Small parcel doors on a driverless delivery vehicle each swing 100 degrees on a 5 mm upright pin, and the part that holds the pin to the locker's front is needed 2,400 times a year, for rain and salt. From the hinge line at the foot of the door's bay, the locker's front is 14 mm behind, with M4 threads 16 mm toward the opening at heights of 25 and 115 mm, and the door's two bushes face each other at heights of 5 and 136.3 mm. The door's front sheet lies 7.5 to 9 mm before the hinge line and runs 11.4 mm past it, away from the opening, so that this heel swings in behind the pin; forcing the open door loads the hinge with about 340 N.

The pin needs support close to both bushes, so the bracket is a U: a back plate with an ear at each end. I cut it from 2 mm stainless 304, which needs no coating that the turning door could wear off.

It is 130.3 mm high over the ears, against 131.3 mm between the bushes. The door rests on the upper ear and has 1 mm of end play. If one ear takes all 340 N, the 5 mm pin presses on its 5.2 mm hole with 340 / (5 x 2) = 34 MPa.

The ears reach 6 mm past the pin's axis and are rounded, 1.5 mm short of the closed door's sheet. On the side away from the opening, the corner behind the pin is cut off. Left square, it would stand in the heel's way at 100 degrees.

Two 4.5 mm holes take the M4 screws beside the pin, where an open door leaves them in reach.

The model, in FreeCAD:

```python
"""Hinge bracket. The origin is on the hinge line. It is cut back behind the pin, so that the door's heel never meets it."""

import FreeCAD as App
import Part
from FreeCAD import Vector

TIER = 140
FACE_X = 402
FACE_T = 3
HINGE_X = 419
HINGE_D = 5
BRACKET_T = 2
BRACKET_Y = 22
BRACKET_Z = (6, 136.3)
BRACKET_SCREWS = ((16, 25), (16, 115))
EAR_R = 6


def block(x, y, z, r):
    """A box between pairs of limits, its two edges along y at the low x rounded."""
    box = Part.makeBox(x[1] - x[0], y[1] - y[0], z[1] - z[0], Vector(x[0], y[0], z[0]))
    edges = [e for e in box.Edges if e.CenterOfMass.x < x[0] + 0.01 and e.BoundBox.ZLength < 0.01]
    return box.makeFillet(r, edges)


back, tip, (low, high) = FACE_X + FACE_T - HINGE_X, EAR_R, BRACKET_Z

# Bent sheet: the inside radius is the sheet's thickness
outside = block((back, tip), (-tip, BRACKET_Y), (low, high), 2 * BRACKET_T)
inside = block(
    (back + BRACKET_T, tip + 1),
    (-tip - 1, BRACKET_Y + 1),
    (low + BRACKET_T, high - BRACKET_T),
    BRACKET_T,
)
bracket = outside.cut(inside)

# Round the corners of both ears
corners = [
    e for e in bracket.Edges
    if e.CenterOfMass.x > tip - 0.01 and abs(e.Length - BRACKET_T) < 0.01
]
bracket = bracket.makeFillet(5.5, corners)

points = [(back, -tip), (-1, -tip), (-7, -2), (back, -2)]
heel = Part.Face(Part.makePolygon([Vector(x, y, 0) for x, y in points + points[:1]]))
cuts = [heel.extrude(Vector(0, 0, TIER)), Part.makeCylinder((HINGE_D + 0.2) / 2, TIER)]
for y, z in BRACKET_SCREWS:
    cuts.append(Part.makeCylinder(4.5 / 2, -back, Vector(back, y, z), Vector(1, 0, 0)))

result = bracket.cut(cuts).removeSplitter()
Part.show(result)
```
